The quadcopter needs a bright cockpit cover that gives the hull a clear front for the pilot. It sits in a recess in the black ABS upper shell.

Datum: craft centre at floor level, y toward the tail, z up. The recess is 27.3 mm long and 16.1 mm wide, rounded at both ends, from y −29.75 to −2.45. Its floor is 0.9 mm thick and slopes from z 74.3 at y −29.6 to z 80.7 at y −2.6. Two vertical 1.55 mm holes pass through the floor at (0, −23) and (0, −15). A trimmed moulding stub, about 2.4 mm across, stands at (0, −10) and reaches z 81; stay clear of it.

The cover carries no flight load, but must stay on in a 1 m fall and when picked up by it. Owners never remove it. Quantity: 100,000 a year.

A cover that is never removed needs no screws. Two 1.4 mm studs drop through the holes and are melted into 2.4 mm heads, 0.6 mm thick, under the shell's floor. That calls for a thermoplastic that stakes and paints well, so the canopy is moulded in ABS and painted silver.

The outline is 27 × 15.8 mm, which leaves 0.15 mm a side in the recess. From its sloping rim the cover closes inward in a smooth dome, so it draws from the mould without slides. The wall is 1 mm. The hollow underneath clears the stub, and a boss, 2.3 mm across at its foot and about 2.4 mm at the roof, surrounds each stud inside and carries it up to the roof. Both studs lie on the centre line, where the dome is highest.

The part in CadQuery (millimetres):

```python
"""Canopy, as staked in the shell. For the mould set staked to False: the studs are then plain, and long enough to form the heads."""

import math
import cadquery as cq

SEAM = 62  # where the two shells meet
WALL = 0.9
DRAFT = 0.6
SPINE_TOP = 82.6
CANOPY_FORM = (0.38, 0.72, 0.58, 0.6)
CANOPY = [(-29.6, -2.6, 7.9, 74.3, 80.7), (-28.6, -3.8, 7.2, 76.6, 82.7), (-26.2, -6.4, 5.5, 78.8, 83.7), (-22.3, -11, 3, 81, 83.7), (-19.2, -15.2, 1, 82.1, 83.1)]
CANOPY_WALL, CANOPY_STUDS = 1, [(0, -23), (0, -15)]
STUD_D, STUD_HEAD_D, STUD_HEAD = 1.4, 2.4, 0.6  # heat stakes


def pin(d, root, tip, at=(0, 0), draft=DRAFT):
    """A round boss or core pin, d across at its tip and thicker toward its root."""
    grow = abs(tip - root) * math.tan(math.radians(draft))
    cone = cq.Solid.makeCone(d / 2 + grow, d / 2, abs(tip - root), cq.Vector(*at, root), cq.Vector(0, 0, tip - root))
    return cq.Workplane(obj=cone)


def bore(d, z0, z1, at=(0, 0)):
    return cq.Workplane("XY", origin=(*at, z0)).circle(d / 2).extrude(z1 - z0)


def oval(y0, y1, half, z0, z1, form):
    nose, nose_full, tail, tail_full = form
    at = lambda x, y: cq.Vector(x, y, z0 + (z1 - z0) * (y - y0) / (y1 - y0))
    ya, yb = y0 + nose * (y1 - y0), y1 - tail * (y1 - y0)
    quarter = lambda x, y, tip, full: [at(0, tip), at(x * full, tip), at(x, y + (tip - y) * full), at(x, y)]
    runs = [quarter(half, ya, y0, nose_full), [at(half, ya), at(half, yb)], quarter(half, yb, y1, tail_full)[::-1],
            quarter(-half, yb, y1, tail_full), [at(-half, yb), at(-half, ya)], quarter(-half, ya, y0, nose_full)[::-1]]
    return cq.Wire.assembleEdges([cq.Edge.makeBezier(run) if len(run) > 2 else cq.Edge.makeLine(*run) for run in runs])


def stack(rows, form):
    return cq.Workplane(obj=cq.Solid.makeLoft([oval(*row, form) for row in rows]))


def height(row, y):
    """The height at y of a row's plane."""
    return row[3] + (row[4] - row[3]) * (y - row[0]) / (row[1] - row[0])


def grown(row, by, lift=0):
    return row[0] - by, row[1] + by, row[2] + by, height(row, row[0] - by) + lift, height(row, row[1] + by) + lift


def hollow(rows, wall=WALL):
    """The rows of the room inside a stack: open at the first row, with a floor under the last."""
    inside, way = [], math.copysign(1, rows[-1][3] - rows[0][3])
    for k, row in enumerate(rows):
        a, b = rows[max(k - 1, 0)], rows[min(k + 1, len(rows) - 1)]
        rises = [abs(b[3] - a[3]), abs(b[4] - a[4]), abs(b[3] + b[4] - a[3] - a[4]) / 2]
        leans = [abs(b[i] - a[i]) / rise for i, rise in enumerate(rises)]
        sink = 0 if k == 0 else wall if k == len(rows) - 1 else wall * math.sin(math.atan(leans[2]))
        nose, tail, side = (wall * math.hypot(1, lean) - sink * lean for lean in leans)
        inside.append((row[0] + nose, row[1] - tail, row[2] - side, row[3] - way * sink, row[4] - way * sink))
    return inside


def slab(row, y_end, half, lift, high):
    """What lies ahead of y_end, from lift to lift + high above a row's plane."""
    front = row[0] - 3
    low_front, low_end = height(row, front) + lift, height(row, y_end) + lift
    return (
        cq.Workplane("YZ")
        .polyline([(front, low_front), (y_end, low_end), (y_end, low_end + high), (front, low_front + high)])
        .close()
        .extrude(half, both=True)
    )


def studs(row, places, top, staked):
    """Studs through the shell's wall under a row's plane: with their heads, or long and plain as moulded."""
    body = cq.Workplane()
    for x, y in places:
        under = height(row, y) - WALL
        body = body.union(bore(STUD_D, under - (0.3 if staked else STUD_HEAD * (STUD_HEAD_D / STUD_D) ** 2), height(row, y) + top, (x, y)))
        if staked:
            head = bore(STUD_HEAD_D, under - 2, under + 1, (x, y))
            body = body.union(head.intersect(slab(row, row[1], 20, -WALL - STUD_HEAD, STUD_HEAD)))
    return body


staked = True

room = stack([grown(CANOPY[0], -CANOPY_WALL, -0.5)] + hollow(CANOPY, CANOPY_WALL)[1:], CANOPY_FORM)
for at in CANOPY_STUDS:
    room = room.cut(pin(STUD_D + 0.8, SPINE_TOP + 2, SEAM + 10, at))

canopy = stack(CANOPY, CANOPY_FORM).cut(room).union(studs(CANOPY[0], CANOPY_STUDS, 1, staked))

result = canopy
```
